Two side links join the upper arm of a reception robot to its elbow servo. One design for both sides; eight a year.

Take the elbow axis as datum. There the link lies on a 28 mm disc with M2.5 threads on a 22 mm circle, at 45° to the arm. A boss 10 mm across stands 0.1 mm above the disc, and its 5.5 mm screw head a further 1.5 mm.

In the same plane, up the arm, is the flat flank of a bearing housing, from 99.8 to 111 mm. It has M3 threads at 105.4 mm, 18.5 mm either side of the centre line.

Up to 50 mm from the axis, the forearm's screw heads sweep past 1 mm below this plane, so nothing may stand inward there. From 58 to 94 mm up the arm, 5 mm below the plane is free. Outward there is 6 mm before a cable.  Cables will be tied to the link.

The servo stalls at 6 N m, shared by both links.

Both seats lie in one plane and nothing may stand inward near the elbow axis, so a flat plate does it. I laser-cut it from 3.04 mm 5052 aluminium. With low button heads, it stays inside the 6 mm to the cable.

The elbow end is round, with a 15 mm radius. It has four 2.9 mm holes and a 10.2 mm centre hole for the boss and its screw head. The plate runs 30 mm wide to 58 mm up the arm, then widens to 48 mm to take the housing's two screws. It ends at 110.4 mm.

Two windows lighten it, and the upper one gives the cable ties something to loop round. Keep ties out of the lower window: their bands are about 1 mm thick, and would catch the forearm's screw heads. In the upper one, keep them below 94 mm, with their locks outward. The narrow part keeps 8 mm on each side of a 14 mm window. Its section modulus there is about 410 mm³, so 3 N m per plate gives 7 MPa, far below what the alloy stands.

The outline is symmetrical, so the same plate fits either side of the elbow.

CAD program (build123d, mm):

```python
"""Elbow plate."""

import math
from collections import namedtuple
from build123d import *

thick = 3.04
plate = 4.76
clear = {2: 2.4, 2.5: 2.9, 3: 3.4, 4: 4.5, 5: 5.5, 6: 6.6}  # ISO 273 clearance holes
Bearing = namedtuple("Bearing", "bore outside width race")
b3806 = Bearing(30, 42, 10, 33.8)
Servo = namedtuple("Servo", "width length nose face horn horn_d boss circle screw tab_x tab_rows")
mx64 = Servo(40.2, 61.1, 13, 41 / 2, 24, 28, 10, 22, 2.5, 17.3, (30, 44))
cut_play = 0.2
upper_arm = 210
lip = 1.2
hub_gap = 1
twist_height = b3806.width + lip
twist_middle, twist_reach = plate + twist_height / 2, plate + twist_height + hub_gap  # from a twist servo's face to its housing's middle, and to its hub's end
block_drop = 98
twist_drop = block_drop + twist_reach + mx64.face  # middle of the twist servo
twist_holes = 18.5
link_end = 15
elbow_screws = [(x, upper_arm - twist_drop + mx64.face + twist_middle) for x in (-twist_holes, twist_holes)]


def square(circle):
    """Four places on a bolt circle."""
    a = circle / 2 * math.sqrt(0.5)
    return [(x, y) for x in (-a, a) for y in (-a, a)]


def both_sides(half):
    """A whole outline from its half at positive x."""
    return [*half, *((-x, y) for x, y in reversed(half))]


def flat_plate(outline, t, holes, windows=()):
    """A laser-cut plate. holes: pairs of a diameter and its places; windows: centre and size."""
    with BuildPart() as p:
        with BuildSketch():
            add(outline)
            for d, places in holes:
                with Locations(*places):
                    Circle(d / 2, mode=Mode.SUBTRACT)
            for x, y, width, height in windows:
                with Locations((x, y)):
                    RectangleRounded(width, height, min(0.45 * width, 0.45 * height, 12), mode=Mode.SUBTRACT)
        extrude(amount=t)
    return p.part


def link_plate(half_outline, servo, holes, windows, more=()):
    """A side link whose round end is screwed to a horn at the origin."""
    with BuildSketch() as outline:
        add(Face(Wire.make_polygon(both_sides([(link_end, 0), *half_outline]))))
        fillet(outline.vertices().filter_by(lambda v: v.Y > 1), 4)
        Circle(link_end)
    return flat_plate(outline.sketch, thick, [(clear[2.5], square(servo.circle)), (servo.boss + cut_play, [(0, 0)]), (clear[3], holes), *more], windows)


top = elbow_screws[0][1]

result = link_plate([(link_end, 58), (24, top - 12), (24, top + 5)], mx64, elbow_screws, [(0, 34, 14, 28), (0, 77, 18, 38)])
```
